The screwdriving head of a bench machine hangs on an arm, and this part holds the arm up from the conveyor's rear rail.

Heights count from the rail's top, which is 20 mm wide. An M5 screw comes up through the rail and reaches 12 mm above it. The arm is a 20 mm square bar whose end lies against the left face, its axis at 249 mm. An M5 x 30 bolt comes from the right and needs 9 mm in the arm, with a 1 mm washer. Corner brackets above and below the arm reach 38 mm from its axis, with M4 screws at 27 mm. Another bracket at the foot, on the right, has its M4 screw at 17 mm. A cable clamp needs an M4 screw at 167 mm, on the left.

The head pushes up with 104 N, 70 mm to the left and 53 mm in front. Someone may also pull the top sideways with 100 N. Yearly need: 30.

Four of the fixings are M4 screws at different heights on two faces. Slotted 20 x 20 profile in 6063 takes them all with slot nuts, so only two features need machining.

The piece is sawn to 300 mm. The upper bracket ends at 287 mm, which leaves 13 mm. The core is tapped M5 at the foot, 15 mm deep for 12 mm of screw. A 5.5 mm hole runs across at 249 mm for the arm's bolt; it fixes the head's height, so the arm can't be clamped at a wrong one. With 20 mm of profile and the washer, the bolt keeps its 9 mm in the arm.

The sideways pull is the worst load: 100 N x 300 mm = 30 N m at the foot. Over a section modulus of about 730 mm3 that is 41 MPa, and the top gives by 1.8 mm. Levered over the post's edge, 10 mm away, the foot screw sees about 3 kN.

The model, in CadQuery:

```python
"""Post."""

import cadquery as cq

CLEAR = {2: 2.4, 3: 3.4, 4: 4.5, 5: 5.5, 6: 6.6}
BOARD_T = 9
PROFILE, PROFILE_R, CORE_D = 20, 1.5, 4.2
SLOT_W, LIP, CAVITY_W, CAVITY_DEEP, FLOOR_W, SLOT_DEEP = 6.2, 1.8, 11, 3.4, 5.6, 6.1
HALF = PROFILE / 2
END_THREAD = 15
LEG_L = 100
RAIL_Z = BOARD_T + LEG_L + HALF
RAIL_TOP = RAIL_Z + HALF
POST_L = 300
ARM_Z = 378


def make_profile(length):
    slot = [(SLOT_W, 0), (SLOT_W, LIP), (CAVITY_W, LIP), (CAVITY_W, CAVITY_DEEP), (FLOOR_W, SLOT_DEEP)]
    points = [(HALF - deep, w / 2) for w, deep in slot] + [(HALF - deep, -w / 2) for w, deep in reversed(slot)]
    groove = cq.Workplane("XY").polyline(points).close().extrude(length)
    profile = cq.Workplane("XY").rect(PROFILE, PROFILE).extrude(length).edges("|Z").fillet(PROFILE_R)
    for angle in (0, 90, 180, 270):
        profile = profile.cut(groove.rotate((0, 0, 0), (0, 0, 1), angle))
    return profile.cut(cq.Workplane("XY").circle(CORE_D / 2).extrude(length))


end_thread = cq.Workplane("XY").circle(5 / 2).extrude(END_THREAD)
arm_bolt = (
    cq.Workplane("YZ", origin=(HALF, 0, ARM_Z - RAIL_TOP))
    .circle(CLEAR[5] / 2)
    .extrude(-PROFILE)
)  # the arm's bolt sets the head's height

result = make_profile(POST_L).cut(end_thread).cut(arm_bolt)
```
